This part closes the spring barrel of a chopper's cord reel and carries the two pawls that drive the blades. Distances are from the barrel's mouth, "down" leading out of it.

- Barrel: 44 mm bore, with two opposite notches, 6.3 mm wide and 2 mm deep, and two barbs that reach in to 21.5 mm radius, 0.7 mm up. The spring starts 2.15 mm up.
- A fixed post, 9.7 mm across, passes through.
- Two opposite pawls, 4 mm thick with 5.3 mm holes, swing at 15.5 mm radius, 0.45 to 4.45 mm down.
- Seen with a pawl on +x, its coil spring (2.8 mm bore, 1.1 to 2.75 mm down) is centred at x 8.6, y −6. The spring's short leg and the pawl's tail both bear on a round face of 6.8 mm radius. The tail is an apron, 1.2 mm thick, that runs under the spring, 3.25 to 4.45 mm down.
- The ratchet wheel's floor, 4.6 mm down, supports the reel.
- Torque: 840 N mm, through both pawls.
- 500,000 a year.

Each pawl pin carries 840 / (2 × 15.5) = 27 N. That calls for a stiff plastic, so I mould the cover in PP with 30% glass, with the pins in one piece.

The plate is 2 mm thick and 43.7 mm across. Two keys fill the barrel's notches and take the torque. A step round the rim gives the barbs 0.35 mm to hold, so the cover clicks in.

The pawl pins are 5 mm thick and 4.3 mm long. A 2 mm hole from above, 4 mm deep, keeps them from sinking. With the load 2.45 mm from the plate they bend at about 6 MPa.

A 2.4 mm peg holds each pawl spring, and its 3.8 mm shoulder stops the coils from riding up. The central collar has 6.8 mm radius, for the pawls' tails and the springs' short legs. It reaches down to the wheel's floor, and so carries the reel. Its bore clears the post by 0.15 mm a side.

The part in FreeCAD (millimetres):

```python
"""Spring cover. The barrel's mouth lies at z = 10.1 (cover_z), and z points up into the barrel."""

from math import radians, tan
import FreeCAD as App
import Part
from FreeCAD import Vector

play = 0.15
draft = 0.6
plate_t = 2
wall = 1.8
post_r = 4.75
post_z = 2.5
bearing_z = (-1, 3.5)
pawl_r = 15.5
pawl_t = 4
pawl_pin_d = 5
apron_t = 1.2
wire_d = 0.4
wire_r = 1.6
peg_d, peg_y, peg_shoulder, collar_r = 2.4, -6, (3.8, 1), 6.8  # the shoulder keeps the spring's coils down on the apron
keys = 2
key_w = 6
clip_bite = 0.35
barrel_r = 22

UP, DOWN = Vector(0, 0, 1), Vector(0, 0, -1)


def lean(height, angle=draft):
    return height * tan(radians(angle))


wheel_z = bearing_z[1]
pawl_z = wheel_z + plate_t + play
cover_z = pawl_z + pawl_t + 3 * play
peg_x = collar_r + wire_d / 2 + wire_r


def post_at(z):
    """Outside radius of the reel post at height z."""
    return post_r + lean(z - post_z)


def tapered(r, height, pos, angle=draft):
    """Round pin of radius r at pos, narrowing downwards."""
    return Part.makeCone(r, r - lean(height, angle), height, pos, DOWN)


# Keyed and clipped in the barrel's mouth; carries the pawls and their springs
rim, top = barrel_r - play, cover_z + plate_t
step = rim - clip_bite - play
profile = [(0, cover_z), (step, cover_z), (step, cover_z + 0.75), (rim, cover_z + 0.95), (rim, top), (0, top)]
outline = Part.makePolygon([Vector(x, 0, z) for x, z in profile + profile[:1]])
plate = Part.Face(outline).revolve(Vector(0, 0, 0), UP, 360)

parts = []
key_l = 2 * wall - 0.4
key = Part.makeBox(key_l, key_w, plate_t, Vector(barrel_r - key_l / 2, -key_w / 2, cover_z))
for i in range(keys):
    parts.append(key.rotated(Vector(0, 0, 0), UP, 90 + i * 360 / keys))
for (x, y), d, end in (((pawl_r, 0), pawl_pin_d, pawl_z + play), ((peg_x, peg_y), peg_d, pawl_z + apron_t + play)):
    for side in (1, -1):
        parts.append(tapered(d / 2, cover_z - end, Vector(side * x, side * y, cover_z)))
for side in (1, -1):
    pos = Vector(side * peg_x, side * peg_y, cover_z)
    parts.append(Part.makeCylinder(peg_shoulder[0] / 2, peg_shoulder[1], pos, DOWN))
parts.append(tapered(collar_r, cover_z - wheel_z - plate_t, Vector(0, 0, cover_z)))
cover = plate.multiFuse(parts)

for x in (pawl_r, -pawl_r):
    cover = cover.cut(tapered(pawl_pin_d / 5, plate_t + pawl_t / 2, Vector(x, 0, top), 1))
cover = cover.cut(Part.makeCylinder(post_at(cover_z) + play, top + 1, Vector(0, 0, 0.5)))

result = cover.removeSplitter()
Part.show(result)
```
